Under a drone's hub run round cross beams of 26 mm diameter, and this piece hangs the cargo cage from one of them. Measured from the beam axis, it must close against an upper clamp half with two M4 screws 18 mm to either side, driven from below, and reach the cage roof's upper face 42 mm down, where two M4 screws come up 8 mm to either side. It must also stop the beam from sliding or turning. A parachute opening pulls it down with about 150 N. The shop needs 160 a year for outdoor use.

One piece can be both the lower clamp half and the drop link, which saves a joint in the path that carries the parcel. I mill it from 6061-T6 as a constant profile 10 mm thick, then drill it and anodise it.

The 26 mm bore stops 0.5 mm short of the beam's centre plane, so the screws close on the tube and not on the opposite half. The ears end 14 mm below the beam axis. Below them the body narrows to 22 mm, which leaves the clamp screws' heads and the key a free path from below. It widens again to 28 mm at the foot, to put metal round the two M4 threads, which are 11 mm deep.

A 3 mm hole in the bottom of the bore takes a pin that enters the beam and locates it. Beside the 8 mm cross hole about 160 mm² remains, so 150 N gives only 1 MPa. Stiffness and thread room set the size.

The model, in build123d:

```python
"""Hanger. The lower half of a beam clamp, drawn down to the cage's roof; the cage lies toward +y."""

from build123d import *

PLATE_T = 3
PITCH = {3: 0.5, 4: 0.7, 5: 0.8, 6: 1, 8: 1.25}
CLEAR = {3: 3.4, 4: 4.5, 5: 5.5}
CLAMP_GAP = 1  # between the two halves of a tube clamp
CLAMP_T = 10
GEAR_D = 26
BEAM_Z = 555
BEAM_SCREW = 18
BEAM_CLAMP_W = 46
HANGER_W = 28
HANGER_WAIST = 22
HANGER_EAR = 14
HANGER_SCREW = 8
DOWEL_D = 3
DOWEL_L = 8
CAGE_TOP = 510
Y = Vector(0, 1, 0)
Z = Vector(0, 0, 1)
DOWN = (Align.CENTER, Align.CENTER, Align.MAX)
SIDES = (-1, 1)


def frame(origin, z=Z, x=None):
    """A place whose z and x axes point as given."""
    return Plane(origin=origin, z_dir=z, x_dir=x).location


def mirrored(half):
    return [(-x, y) for x, y in reversed(half)]


def bore(places, d, depth):
    """Holes that go down from each place."""
    with Locations(*places):
        Cylinder(d / 2, depth, align=DOWN, mode=Mode.SUBTRACT)


def tapped(threads, d):
    """Blind threads (place, depth), drilled three pitches deeper."""
    for place, depth in threads:
        bore([place], d, depth)
        bore([place], d - PITCH[d], depth + 3 * PITCH[d])


HANGER_H = BEAM_Z - CAGE_TOP - PLATE_T
EAR_HOLES = [frame((side * BEAM_SCREW, CLAMP_GAP / 2, 0), -Y) for side in SIDES]
HANGER_THREADS = [(frame((side * HANGER_SCREW, HANGER_H, 0), Y), 11) for side in SIDES]

half = [(BEAM_CLAMP_W / 2, CLAMP_GAP / 2), (BEAM_CLAMP_W / 2, HANGER_EAR), (HANGER_WAIST / 2, HANGER_EAR), (HANGER_W / 2, HANGER_H)]
with BuildPart() as part:
    with BuildSketch() as outline:
        Polygon(*half, *mirrored(half), align=None)
        fillet([v for v in outline.vertices() if abs(v.Y - HANGER_EAR) < 0.01 and abs(v.X) < BEAM_SCREW], 3.2)
        Circle(GEAR_D / 2, mode=Mode.SUBTRACT)
        with Locations((0, HANGER_H - 18)):
            Circle(4, mode=Mode.SUBTRACT)
    extrude(amount=CLAMP_T / 2, both=True)
    bore(EAR_HOLES, CLEAR[4], HANGER_EAR)
    tapped(HANGER_THREADS, 4)
    bore([frame(Y * (GEAR_D / 2 - 1), -Y)], DOWEL_D, DOWEL_L + 2)

result = part.part
```
